Behind the metal nose spar of a helicopter blade, a foam core needs a skin above and one below; both are this part. Positions count aft from the blade's pitch axis. The spar has a step 0.35 mm deep, for skin and glue, from 5.2 to 17 mm. At 5.2 mm the blade's surface is level, 7.46 mm from the chord line; from there the step's floor curves down along with the skin. At 97.5 mm the two skins meet in the trailing edge. The blade's covered length runs from 185 to 1,584 mm from the rotor's axis. Each skin must bear its own centrifugal pull at 1,100 rpm, and every gram this far aft upsets the blade's balance. It flies in rain; 240 are needed a year.

Weight decides here, because the blade should balance near its pitch axis. Aluminium 5052 of 0.3 mm fits the step with 0.05 mm left for glue. One skin weighs about 0.10 kg; steel would weigh nearly three times as much, all of it aft.

Its own pull at 1,100 rpm is 0.104 kg x 0.885 m x 115² = 1.2 kN. On a section of 27.8 mm² that is 44 MPa, even if the skin hung from its root end alone; 5052-H32 yields at about 190 MPa. But only glue keeps the skin on the blade. On the step's 11.8 x 1,399 mm the pull shears it by 0.07 MPa, and epoxy on well-prepared aluminium bears over 10 MPa. A skin whose glue has let go must not fly.

The curve is a single arc, so a flat blank can be cut by laser and rolled with no tool of its own. It starts level at the step and must fall 7.1 mm over 92.3 mm, which gives a radius of 600 mm. The blank is 92.7 x 1,399 mm. A plain arc has no upper or lower version, so one piece serves both sides of the blade. It is painted.

The part in CadQuery (millimetres):

```python
"""Blade skin. The lower skin, with the middle of its front edge at the origin."""

import math
import cadquery as cq

ROTOR_R = 1600
BLADE_ROOT = 185
TIP_CAP = 16
CHORD = 130
PITCH_AXIS = 0.25
BLADE_SPAN = ROTOR_R - TIP_CAP - BLADE_ROOT
BLADE_SKIN = 0.3
SKIN_R = 600
SKIN_FROM = 5.2


def aerofoil(share):
    """(y, half thickness) at a share of the chord: NACA 0012, thickened toward the tail by up to 0.45 a side. The skin uses only y."""
    half = 0.6 * CHORD * (0.2969 * share**0.5 - 0.126 * share - 0.3516 * share**2 + 0.2843 * share**3 - 0.1015 * share**4)
    return (share - PITCH_AXIS) * CHORD, half + 0.45 * share


SKIN_ARC = math.degrees(math.asin((aerofoil(1)[0] - SKIN_FROM) / SKIN_R))

result = (
    cq.Workplane("XZ")
    .rect(BLADE_SPAN, BLADE_SKIN, centered=(True, False))
    .revolve(SKIN_ARC, (0, SKIN_R, 0), (1, SKIN_R, 0))
)
```
